This is the body of the swinging arm that carries a robot vacuum's left wheel; 100,000 a year. Measure from the pivot axis, with z = 0 at the motor's front face and outboard positive. The 24.4 mm motor (6.4 mm pilot, two M3 holes 17 mm apart) lies inboard on the pivot, in a 27.85 mm cradle at z −20 to −18. Gear pins, 2 × 16 mm, stand at 15 and 36 mm from z −3.5; a 9 × 5 mm axle bush sits at 60 mm from z −7.5. Greased gears up to 19.8 mm in radius fill z 2.4 to 11.3, under a lid. The tyre spans z −15.8 to −0.8; its hub is hollow to 27 mm radius and z −8. A fixed roof 22.4 mm above the axle ends the upstroke. At rest the arm runs back from the pivot, 5° below level. It drops 25°, where it must stop against a fixed edge 1.4 mm behind the pivot's axis and 17 to 19 mm above it, and press a switch whose lever lies 20.5 to 23.7 mm above the axis, at z −14 to −3. A spring pulls 15.6 N straight back, 24.5 mm from the pivot; the wheel brings 9 N and 0.7 N m.

Gear centres must hold under load, so I mould the case in nylon with 30% glass. It is a tub with 2 mm floor and walls, open outboard for the lid, and its outline wraps the gears tightly.

The round end has a 22.4 mm radius, so it meets the roof as the upper stop. Under the floor a sleeve 21 mm long surrounds the motor and is itself the inner pivot. It measures 27.6 mm in the cradle, which leaves 0.25 mm of play. The pin holes are blind, so the pins can't leave inboard. The second pin's boss and the bush's seat reach into the hollow hub and take up no extra width; the first pin's boss stands ahead of the tyre.

The spring's horn leans 12.5° ahead of upright at rest and as far behind it at full drop, so its leverage is the same at both ends. It is 3.5 mm thick and about 10 mm wide at its root, where the pull gives under 3 MPa. A separate finger, 2.8 mm thick, stands upright at full drop to meet the stop and the switch.

The part in build123d (millimetres):

```python
"""Left gear case. The origin is on the pivot's axis at the motor's face; x runs to the axle, 5 degrees below level at rest, and z points outboard."""

import math
from build123d import *

ADD = Mode.ADD
CUT = Mode.SUBTRACT


def sin(degrees):
    return math.sin(math.radians(degrees))


def cos(degrees):
    return math.cos(math.radians(degrees))


DRAFT = 0.6
LEAN = sin(DRAFT) / cos(DRAFT)
PILOT_D = 2.3
SMALL_BOSS_D = 4.6
SMALL_PILOT_D = 1.7
ROOT_R, SMALL_ROOT_R = 1, 0.7  # inside corners: half of a wall, and half of a boss's or a small piece's wall
PINION_TEETH = 12
GEAR_TEETH = 48
MODULES = (0.5, 0.7, 0.8)
SHAFTS = [sum(MODULES[:k]) * (PINION_TEETH + GEAR_TEETH) / 2 for k in (1, 2, 3)]
ARM_L, ARM_TILT, ARM_DROP = SHAFTS[-1], 5, 25
AXLE_Y = 15  # the axle's distance behind the robot's centre
CASE_X = 120.8
CASE_FLOOR = 2
CASE_RIM = 11.9
CASE_WALL = 2
GEAR_Z = 2.4
WHEEL_CASE = [(0, 14.2), (SHAFTS[1], 20), (ARM_L, 22.4)]
WHEEL_CASE_SCREWS = [(21, 14.7), (21, -14.7), (83.6, 0)]
SLEEVE_D = 28
SLEEVE_L = 21
HORN_L, HORN_T, FINGER_T = 24.5, 3.5, 2.8
HORN_ANGLE, FINGER_ANGLE = 90 + ARM_TILT + ARM_DROP / 2, 90 + ARM_TILT + ARM_DROP
PIN_D = 2
AXLE_D = 5
BUSH_D = 9
BUSH_L = 5
BUSH_Z = (-7.5, 8.5)
PIN_Z = -3.5
THRUST_D = 4.4
BUSH_PRESS = 0.09
WELL = (102.8, 137.7, AXLE_Y - 75.3, AXLE_Y + 35.3)
MOTOR_D = 24.4
MOTOR_SCREW = 8.5


def oblong(x0, x1, y0, y1, r=0, grow=0):
    with BuildSketch() as outline:
        with Locations(((x0 + x1) / 2, (y0 + y1) / 2)):
            size = abs(x1 - x0) + 2 * grow, abs(y1 - y0) + 2 * grow
            RectangleRounded(*size, r + grow) if r else Rectangle(*size)
    return outline.sketch


def discs(points, d):
    with BuildSketch() as outline:
        with Locations(*[p[:2] for p in points]):
            Circle(d / 2)
    return outline.sketch


def shape(*points):
    """A closed outline through corners (x, y); a point (x, y, "arc") is the middle of an arc."""
    corners = list(zip(points[-1:] + points[:-1], points, points[1:] + points[:1]))
    with BuildSketch() as outline:
        with BuildLine():
            add([Edge.make_three_point_arc(a, b[:2], c) if len(b) == 3 else Edge.make_line(b, c) for a, b, c in corners if len(c) == 2])
        make_face()
    return outline.sketch


def pebble(circles, grow=0):
    """The taut outline round circles (x, radius) that stand on the x axis."""
    upper = []
    for (x0, r0), (x1, r1) in zip(circles, circles[1:]):
        lean = math.degrees(math.asin((r1 - r0) / (x1 - x0)))
        if upper:
            upper.append((x0, r0 + grow, "arc") if lean < 0 < last else (x0 - (r0 + grow) * sin((lean + last) / 2), (r0 + grow) * cos((lean + last) / 2), "arc"))
        upper += [(x - (r + grow) * sin(lean), (r + grow) * cos(lean)) for x, r in ((x0, r0), (x1, r1))]
        last = lean
    lower = [(p[0], -p[1], *p[2:]) for p in reversed(upper)]
    return shape(*upper, (sum(circles[-1]) + grow, 0, "arc"), *lower, (circles[0][0] - circles[0][1] - grow, 0, "arc"))


def sharp_edges(body, sense, levels=()):
    """A body's outside (1) or inside (-1) corners; with levels, those that lie at these heights."""
    sides = {}
    for face in body.faces():
        for edge in face.edges():
            if not levels or any(all(abs((edge @ t).Z - z) < 0.001 for t in (0, 0.5, 1)) for z in levels):
                sides.setdefault(edge, []).append(face)
    bend = lambda edge, one, other: one.normal_at(edge @ 0.5).cross(other.normal_at(edge @ 0.5)).dot(edge % 0.5)
    return ShapeList(edge for edge, faces in sides.items() if len(faces) == 2 and sense * bend(edge, *faces) > 0.1)


def roots(body, *levels):
    return sharp_edges(body, -1, levels)


def pad(outline, z0, z1, taper=DRAFT, on=Plane.XY, mode=ADD, r=0):
    """Extrudes outlines from z0 to z1, narrowing on the way by the taper; r rounds every edge but those at z0."""
    start, way, solids = on.offset(z0), on.z_dir * math.copysign(1, z1 - z0), []
    for face in [f for o in (outline if isinstance(outline, list) else [outline]) for f in o.faces()]:
        with BuildPart() as prism:
            extrude(start * face, abs(z1 - z0), dir=way)
            if taper:
                draft([f for f in prism.faces() if abs(f.normal_at().dot(way)) < 0.5], Plane(start.origin, z_dir=way), taper)
            if r:
                fillet([e for e in sharp_edges(prism, 1) if (e @ 0.5 - start.origin).dot(way) > 0.01], r)
        solids.append(prism.part)
    return add(solids, mode=mode)


def cut(outline, z0, z1, taper=DRAFT, on=Plane.XY, r=0):
    pad(outline, z0, z1, taper, on, CUT, r)


def turned(*profile, at=((0, 0),), mode=ADD):
    """Revolves a profile of (radius, z) about upright axes."""
    with BuildPart() as body:
        revolve(Plane.XZ * shape(*profile), Axis.Z)
    with Locations(*at):
        return add(body.part, mode=mode)


def cove(radius, z0, z1, r):
    """The profile of a drafted round wall from its root at z0, which is rounded into the floor, to z1."""
    way, foot = math.copysign(1, z1 - z0), radius + r * (1 - sin(DRAFT)) / cos(DRAFT)
    at = lambda angle: (foot - r * sin(angle), z0 + way * r * (1 - cos(angle)))
    return [at(0), (*at(45), "arc"), at(90 - DRAFT), (radius - LEAN * abs(z1 - z0), z1)]


def bores(points, d, z0, z1, lead=0.3, taper=0, r=0):
    """Holes from their mouth at z0 to z1, with a lead-in; r rounds the corner of their floor."""
    way, narrowing = math.copysign(1, z1 - z0), abs(z1 - z0) * sin(taper) / 2
    corner = lambda angle: (d / 2 - narrowing - r * (1 - cos(angle)), z1 - way * r * (1 - sin(angle)))
    floor = [corner(0), (*corner(45), "arc"), corner(90)] if r else [corner(0)]
    turned((0, z0), (d / 2 + lead, z0), (d / 2 + narrowing, z0 + way * lead), *floor, (0, z1), at=points, mode=CUT)


def pilots(points, z0, z1, d=PILOT_D, r=0):
    """Drafted holes for tapping screws."""
    bores(points, d, z0, z1, taper=DRAFT, r=r)


ORIGIN = [(0, 0)]


def radial(angle, points):
    """Points (out, across) along a ray from the origin."""
    return [(p[0] * cos(angle) - p[1] * sin(angle), p[0] * sin(angle) + p[1] * cos(angle), *p[2:]) for p in points]


def motor_seat(boss, screw, clear):
    cut(discs(ORIGIN, boss + 0.15), 0, CASE_FLOOR, 0)
    cut(discs([(0, screw), (0, -screw)], clear), 0, CASE_FLOOR, 0)


pins, axle, shoulder = [(x, 0) for x in SHAFTS[:2]], [(ARM_L, 0)], WELL[0] + 0.55 - CASE_X
with BuildPart() as case:
    pad(pebble(WHEEL_CASE), CASE_RIM, -SLEEVE_L)
    turned(*cove(SLEEVE_D / 2, 0, -SLEEVE_L - 1, ROOT_R), (2 * ARM_L, -SLEEVE_L - 1), (2 * ARM_L, 0), mode=CUT)  # what stays under the floor is the motor's sleeve, the inner pivot
    pad(discs(WHEEL_CASE_SCREWS[2:], SMALL_BOSS_D + 0.6), CASE_RIM, 4)
    horn = radial(HORN_ANGLE, [(10, -5.5), (HORN_L, -3.8), (HORN_L + 3.8, 0, "arc"), (HORN_L, 3.8), (10, 5.5)])
    pad(shape(*horn), CASE_RIM, CASE_RIM - HORN_T)
    pad(shape(*radial(FINGER_ANGLE, [(13, -FINGER_T / 2), (HORN_L, -FINGER_T / 2), (HORN_L, FINGER_T / 2), (13, FINGER_T / 2)])), CASE_RIM, shoulder)  # ends the drop and works the switch
    cut(discs(radial(HORN_ANGLE, [(HORN_L, 0)]), 2.4), CASE_RIM, CASE_RIM - HORN_T, 0)
    cut(pebble(WHEEL_CASE, -CASE_WALL), CASE_RIM, CASE_FLOOR, r=ROOT_R)
    pad(discs(WHEEL_CASE_SCREWS[:2], SMALL_BOSS_D), CASE_FLOOR, CASE_RIM)
    pilots(WHEEL_CASE_SCREWS[:2], CASE_RIM, CASE_FLOOR, SMALL_PILOT_D)
    pilots(WHEEL_CASE_SCREWS[2:], CASE_RIM, 5.5, SMALL_PILOT_D)

    # seats of motor, pins and bush
    pad(oblong(13, 17, -1, 1), 0, shoulder)
    pad(discs(pins, THRUST_D), 0, PIN_Z - 1.2)
    pad(discs(axle, BUSH_D + 3.8), 0, BUSH_Z[0])
    fillet([e for e in roots(case, 0) if e.is_closed], SMALL_ROOT_R)
    cut(discs(ORIGIN, MOTOR_D + 0.65), -SLEEVE_L, 0, r=SMALL_ROOT_R)
    motor_seat(6.4, MOTOR_SCREW, 3.2)
    pad(discs(pins, THRUST_D), CASE_FLOOR, GEAR_Z - 0.15, 0)
    bores(pins, PIN_D - 0.02, GEAR_Z - 0.15, PIN_Z, 0.2)  # blind, as in the lid: the pins can't leave
    pad(discs(axle, 9), CASE_FLOOR, GEAR_Z - 0.15, 0)
    bores(axle, BUSH_D - BUSH_PRESS, BUSH_Z[0], BUSH_Z[0] + BUSH_L)
    cut(discs(axle, AXLE_D + 0.8), BUSH_Z[0], GEAR_Z, 0)

result = case.part
```
